When a cross tube is dropped in between the two lifting arms of our rover's bin, some play has to be left at each end. Once the tube is in place, something must fill that gap before the flange screws go in. It varies from 0.3 to 1 mm, usually 0.5.

Datum: the tube's axis, on the arm's flat side, which is 160 mm wide. At two of the four places the bin's 2 mm side sheet lies between arm and shim, and the dowels stand out through it. Twelve M5 screws pass on a 130 mm circle, the first square to the arm's length, then every 30 degrees. Two 6 mm dowels already stand out of the arm on the same circle, at 135 and 225 degrees. The tube is 100 mm outside, and its flange bears only beyond that.

The joint passes 450 N·m and is washed down after dusty runs. Four per rover, eight a year.

The shim arrives after the tube, so it has to slide in sideways past dowels that are already there. Two 6.2 mm slots, open toward 180 degrees, let it do that; closed holes would not. The screws come last, so their twelve 5.5 mm holes can be closed.

It covers the flange's whole bearing area, from a 100.3 mm bore to 156 mm outside, so the screws clamp through solid metal and the flange isn't bent. That leaves 2 mm to each edge of the arm.

I cut it by laser from 5052 aluminium sheet, which needs no coating to survive washing; paint would spoil a fit of tenths. A shim of 304 stainless would survive too, but the arm and the flange are bare aluminium, which corrodes against wet stainless steel. Sealant round the outer edge wouldn't keep the joint dry: the arms are hollow with open ends, and at the two places without the side sheet a 100 mm hole in the arm lets water in to the shim's bore. The normal piece is 0.5 mm. The same outline cut from 0.3 to 1 mm sheet gives a set to pick from at assembly.

CAD program (build123d, mm):

```python
"""Tube shim. Picked from 0.3 to 1 thick, to fill the play with which a tube drops in between the arms"""

import math
from build123d import *

CLEAR = {3: 3.4, 4: 4.5, 5: 5.5, 6: 6.6, 8: 9}  # ISO 273 medium
DOWEL_SLIP = 6.2
BOOM_WIDE = 160
TUBE_D = 100
TUBE_PCD = 130
TUBE_BOLTS = 12
SHIM_T = 0.5  # 5052 aluminium sheet; wet stainless steel would corrode the bare arm and flange


def polar(r, angle, about=(0, 0)):
    return about[0] + r * math.cos(math.radians(angle)), about[1] + r * math.sin(math.radians(angle))


def circle_of(d, count, start=0, about=(0, 0)):
    return [polar(d / 2, start + 360 * k / count, about) for k in range(count)]


def shifted(points, x, y):
    return [(x + a, y + b) for a, b in points]


def pierce(d, points):
    """Round holes in the open sketch."""
    with Locations(*points):
        Circle(d / 2, mode=Mode.SUBTRACT)


TUBE_HOLES, TUBE_DOWELS = circle_of(TUBE_PCD, TUBE_BOLTS), circle_of(TUBE_PCD, 4, 45)  # of these four places, the two toward -x have dowels


def flange_outline():
    """Its two open slots drop on to an arm's dowels, from +x."""
    Circle(BOOM_WIDE / 2 - 2)
    pierce(TUBE_D + 0.3, [(0, 0)])
    pierce(CLEAR[5], TUBE_HOLES)
    with Locations(*shifted(TUBE_DOWELS[1:3], -TUBE_D / 4, 0)):
        SlotCenterToCenter(TUBE_D / 2, DOWEL_SLIP, mode=Mode.SUBTRACT)


with BuildPart() as shim:
    with BuildSketch():
        flange_outline()
    extrude(amount=SHIM_T)

result = shim.part
```
